If a hung stage light falls, a steel cable catches it by this part. It is held by an M5 screw, in a slot between the two halves of the housing that is made to suit its thickness, and it must be able to turn on the screw toward the pull. From the screw's axis, the slot's closed side, toward the light's front, is 9.5 mm away and the housing's rear face is 9 mm away. Toward the light's middle the slot is open, and the edge of the rear panel, 2 mm thick and flush with the rear face, is 8.5 mm away. The pull may be straight back. The cable ends in a snap hook with an 8 mm nose, which needs the hole to lie wholly outside, at least 8 mm from that face. The catch may pull 2.9 kN in the plane of the slot; ten times the light's weight, 340 N, must leave no mark. One is fitted to each light, 20,000 a year, indoors.

A flat link can do the job: two holes, 25 mm apart, with parallel sides. The small end has an 8 mm radius, which leaves 1.5 mm to the slot's closed side and 0.5 mm to the rear panel's edge. Sides tangent to both ends are too wide behind it: at the housing's rear face they are 9.6 mm from the link's middle line, so such a link meets the panel's edge about 6° short of straight back, and a pull that way levers it against the panel. So the sides run parallel, 16 mm apart, from the small end into the large one, with a 3 mm radius where they meet it; pointing straight back, the link passes the panel with 0.5 mm of room. The large end has a 10 mm hole for the hook in a 12 mm radius; with the link pointing straight back, the hole begins 11 mm behind the housing's rear face.

I take S355 steel, 3 mm thick. Beside the hook's hole the two webs are 7 x 3 mm each, so 2.9 kN gives a mean of 69 MPa. Bending of the ring raises that to an estimated 280 MPa, still under the 355 MPa yield. The screw hole, 5.5 mm, has webs of 5.25 mm and a mean of 92 MPa. Hook and screw may dent the hole edges in a real fall, so the link is replaced afterwards.

It is pierced and blanked in one stroke, then tumbled so that no burr cuts the cable, and zinc-plated.

The model, in CadQuery:

```python
"""Safety eye."""

import math
import cadquery as cq

M5_CLEAR = 5.5
EYE_T, EYE_L, EYE_ENDS, EYE_HOLE = 3, 25, (8, 12), 10  # thick, between the holes, radii of the ends, hole for a snap hook
EYE_FILLET = 3  # where the sides meet the large end


def sin(a):
    return math.sin(math.radians(a))


def cos(a):
    return math.cos(math.radians(a))


EYE_FLARE = math.degrees(math.acos((EYE_ENDS[0] + EYE_FILLET) / (EYE_ENDS[1] + EYE_FILLET)))  # the fillet's arc

# A steel link for the safety cable's hook; its small end is clamped between the two half shells
# Its sides run parallel, to pass the rear panel's edge when it points straight back
neck = EYE_L - (EYE_ENDS[1] + EYE_FILLET) * sin(EYE_FLARE)
flank = [(neck + EYE_FILLET * sin(a), EYE_ENDS[0] + EYE_FILLET * (1 - cos(a))) for a in (0, EYE_FLARE / 2, EYE_FLARE)]
(x0, y0), (x1, y1), (x2, y2) = flank
eye = (
    cq.Workplane("XY")
    .moveTo(0, -EYE_ENDS[0])
    .lineTo(x0, -y0)
    .threePointArc((x1, -y1), (x2, -y2))
    .threePointArc((EYE_L + EYE_ENDS[1], 0), (x2, y2))
    .threePointArc((x1, y1), (x0, y0))
    .lineTo(0, EYE_ENDS[0])
    .threePointArc((-EYE_ENDS[0], 0), (0, -EYE_ENDS[0]))
    .close()
    .moveTo(0, 0)
    .circle(M5_CLEAR / 2)
    .moveTo(EYE_L, 0)
    .circle(EYE_HOLE / 2)
    .extrude(EYE_T)
)

result = eye
```
